Background: a broadcast zoom lens flies over a stadium in rain. It needs a light cover that moves with the camera, 12 a year.

Origin: the lens axis, at the front of a flat cloth panel behind the lens. Seen from behind, x is right, y forward, z up.
- Rear: sewn to that panel round its opening, which spans x = -80 to 98 and reaches up to z = 41. The seam needs 7 mm.
- Lens: up to 95 mm across. Its servo grip reaches x = 92, from y = 12 to 120.
- Front: a lens shade, 156 × 128 mm at its front rim, y = 265. The cover must not enter the picture.
- A fan horn above has its underside at z = 50, from y = 0 to 50.
- The underside stays open for access. A separate flap closes part of it.
- Air speed up to 21 m/s.

Rain comes from above and from the sides, so the sleeve is an arch of 1 mm coated fabric, open at both ends and below. It is shaped over a form and sewn, which needs no hard tooling for twelve a year.

The neighbours set its sections. At the rear it spans x = -87 to 105 and is 48 mm high, which leaves 7 mm of panel round the opening for the seam and passes just under the fan horn. A plain 1 mm edge would only butt against the panel, with no cloth to sew, so the rear edge has a 7 mm flange turned inward. It lies flat on the panel, ends flush with the opening, and is notched at the rounded corners so that it doesn't pucker. The right side stays wide along the servo grip and leaves at least 8 mm there, so the cloth doesn't rub on moving controls.

Further forward it narrows and rises to the shade, ±80 mm wide and 66 mm high. Its front edge stands less than 2 mm off the shade's top and sides, to keep wind out, and lies at y = 261, 4 mm behind the rim and out of the picture. Left loose, that edge could lift and flap past the rim: at 21 m/s the air presses with 0.5 × 1.2 × 21² = 265 Pa. So 20 mm hook-and-loop tape is sewn along the inside of the front edge, and its other half is stuck to the shade's top and sides. Half the sleeve's length pulls on the tape with 265 × 0.13 = 34 N per metre of edge, and such tape peels at about 100. Closed, it is about 2.5 mm thick, so the soft edge spreads by about 1 mm and the tape fills the gap.

The hem lies at z = -64, level with the shade's underside. Upper corners are rounded by 22 to 40 mm, so water runs off.

The part in build123d (millimetres):

```python
"""Lens sleeve. The brief's origin lies at (25, 45, 13) here; the axes point the same way."""

from build123d import *

CLOTH_T = 1
SEAM_W = 7
BASE_TOP = -52
GUSSET_Y = 44
HEM, SLEEVE_HEM = BASE_TOP + 1, -30
CAMERA_COVER = [(-152, -52, 76, 58, 22), (-136, -60, 80, 80, 22), (-108, -68, 82, 90, 30), (-76, -70, 89, 98, 42),
                (-40, -68, 106, 112, 62), (0, -65, 123, 128, 78), (GUSSET_Y, -62, 130, 134, 84)]
LENS_SLEEVE = [(GUSSET_Y + CLOTH_T, -62, 130, 61, 36), (85, -59, 130, 61, 36), (125, -56, 129, 66, 40), (165, -47, 126, 65, 38),
               (205, -49, 116, 72, 40), (250, -54, 106, 78, 28), (285, -55, 105, 79, 22), (306, -55, 105, 79, 22)]
MOTOR_END = [(-50, -18, 18, 30, 10), (-38, -35, 35, 37, 14), (-20, -46, 46, 39.6, 16), (0, -49, 49, 39.6, 17), (20, -49, 49, 39.6, 19)]
DROP_SLEEVE = MOTOR_END + [(70, -50, 47, 38, 24), (130, -45, 45, 36, 24), (190, -39, 41, 34, 18), (245, -35, 35, 32, 14), (268, -24, 24, 28, 8)]
TILT_SLEEVE = MOTOR_END + [(70, -40, 44, 41, 18), (130, -34, 36, 45, 20), (192, -32, 32, 50, 16), (214, -30, 30, 49, 14), (225, -24, 24, 42, 14)]
PAN_SLEEVE = [(47, -32, 37, 16, 8), (85, -33, 38, 17.1, 10), (120, -33, 38, 17, 11), (161, -35, 35, 20, 16)]
ROLL_SLEEVE = [(52, -30, 30, 5, 12), (76, -27, 27, 4.6, 11), (101, -29, 29, 6, 12)]
RAIN_COVERS = {"Camera cover": (CAMERA_COVER, HEM, (True, False)), "Lens sleeve": (LENS_SLEEVE, HEM, (False, False)),
               "Pan sleeve": (PAN_SLEEVE, SLEEVE_HEM, (False, False)), "Drop sleeve": (DROP_SLEEVE, SLEEVE_HEM, (True, True)),
               "Roll sleeve": (ROLL_SLEEVE, SLEEVE_HEM, (False, False)), "Tilt sleeve": (TILT_SLEEVE, SLEEVE_HEM, (True, True))}  # rows, hem, closed ends
CUT = Mode.SUBTRACT


def figure(points, mode=Mode.ADD):
    """A polygon; a third number at a corner is its radius."""
    flat = [p[:2] for p in points]
    if sum(a[0] * b[1] - a[1] * b[0] for a, b in zip(flat, flat[1:] + flat[:1])) < 0:
        flat.reverse()
    face = Face(Wire.make_polygon(flat))
    for x, y, r in (p for p in points if len(p) == 3):
        face = face.fillet_2d(r, [face.vertices().sort_by_distance((x, y, 0))[0]])
    add(face, mode=mode)


def arch(row, inset=0, hem=HEM, mode=Mode.ADD):
    y, left, right, top, blend = row
    figure([(left + inset, hem), (right - inset, hem), (right - inset, top - inset, blend - inset), (left + inset, top - inset, blend - inset)], mode)


def cover_body(rows, hem, closed, inset=0, past=0):
    """The solid that a cover wraps. Closed ends move in with the inset; open ends run on by past."""
    stations = [rows[0][0] + inset * closed[0], *[row[0] for row in rows[1:-1]], rows[-1][0] - inset * closed[1]]
    with BuildPart() as p:
        for y, row in zip(stations, rows):
            with BuildSketch(Plane.XZ.offset(-y)):
                arch(row, inset, hem)
        loft()
        if past:
            ends = p.faces().filter_by(Plane.XZ).sort_by(Axis.Y)
            for end, shut in zip(ends, closed):
                if not shut:
                    extrude(end, past)
    return p.part


piece = "Lens sleeve"

rows, hem, closed = RAIN_COVERS[piece]
with BuildPart() as p:
    add(cover_body(rows, hem, closed))
    add(cover_body(rows, hem - 5, closed, CLOTH_T, 2), mode=CUT)
    with BuildSketch(Plane.XZ.offset(-rows[0][0])):  # flange for the seam, from within the wall to the panel's opening
        arch(rows[0], CLOTH_T / 2, hem)
        arch(rows[0], SEAM_W, hem - 5, CUT)
    extrude(amount=-CLOTH_T)
    # The flange's notches at the rounded corners and the hook-and-loop tape inside the front edge, 20 wide, are not drawn

result = p.part
```
